An M10 bolt in the end of a pump shaft holds the impeller on. Between bolt head and impeller hub we need a washer that clamps the hub, and the shaft sleeve behind it, against the shaft's shoulder.

Taking the hub's front face as datum: the hub is 40 mm across there, with a 22 mm bore that has a 0.5 mm chamfer. The shaft ends 2 mm inside that bore and must not take the clamping force. The bolt is 25 mm long, 16 mm across the flats of its head, and needs at least 15 mm of thread in the shaft.

The washer stands in the middle of the incoming water, up to 120 °C, and turns at 1760 rpm, so it should sit central and disturb the flow little. 300 a year.

What matters is that the washer presses on the hub and never on the shaft. Its pilot is 1.5 mm long, and the shaft end lies 2 mm deep, so 0.5 mm stays free. At 21.8 mm the pilot has 0.1 mm all round in the bore, which keeps the washer central at speed.

The disc is 39 mm across, just inside the hub's 40 mm face, so no step sticks out into the water. It is 7 mm thick. That leaves 25 - 7 - 2 = 16 mm of bolt in the shaft. The front edge is coned over the last 3 mm, down to 30 mm, to ease the flow into the impeller. The hole is 10.5 mm.

It is a round piece with a true face and pilot, so it is turned from bar. Stainless steel 303 resists the hot water and cuts cleanly.

The model, in FreeCAD:

```python
"""Impeller washer. Its pilot enters the impeller's bore. The bolt clamps washer, hub and sleeve on the shaft's shoulder, metal to metal"""

import FreeCAD as App
import Part
from FreeCAD import Vector

IMPELLER_WASHER_D, IMPELLER_WASHER_T, IMPELLER_WASHER_HOLE, PILOT_L = 39, 7, 10.5, 1.5
SHAFT_TIP_D = 22


def turned(outside, inside):
    """A round piece on the z axis; both lists of corners (r, z) start at the same end."""
    corners = [Vector(r, 0, z) for r, z in [*outside, *reversed(inside)]]
    section = Part.Face(Part.makePolygon([*corners, corners[0]]))
    return section.revolve(Vector(0, 0, 0), Vector(0, 0, 1), 360)


PILOT_R = (SHAFT_TIP_D - 0.2) / 2
WASHER_OUTSIDE = [(PILOT_R - 0.3, -PILOT_L), (PILOT_R, 0.3 - PILOT_L), (PILOT_R, 0), (IMPELLER_WASHER_D / 2, 0),
                  (IMPELLER_WASHER_D / 2, IMPELLER_WASHER_T - 3), (15, IMPELLER_WASHER_T)]

washer = turned(WASHER_OUTSIDE, [(IMPELLER_WASHER_HOLE / 2, -PILOT_L), (IMPELLER_WASHER_HOLE / 2, IMPELLER_WASHER_T)])

result = washer
Part.show(result)
```
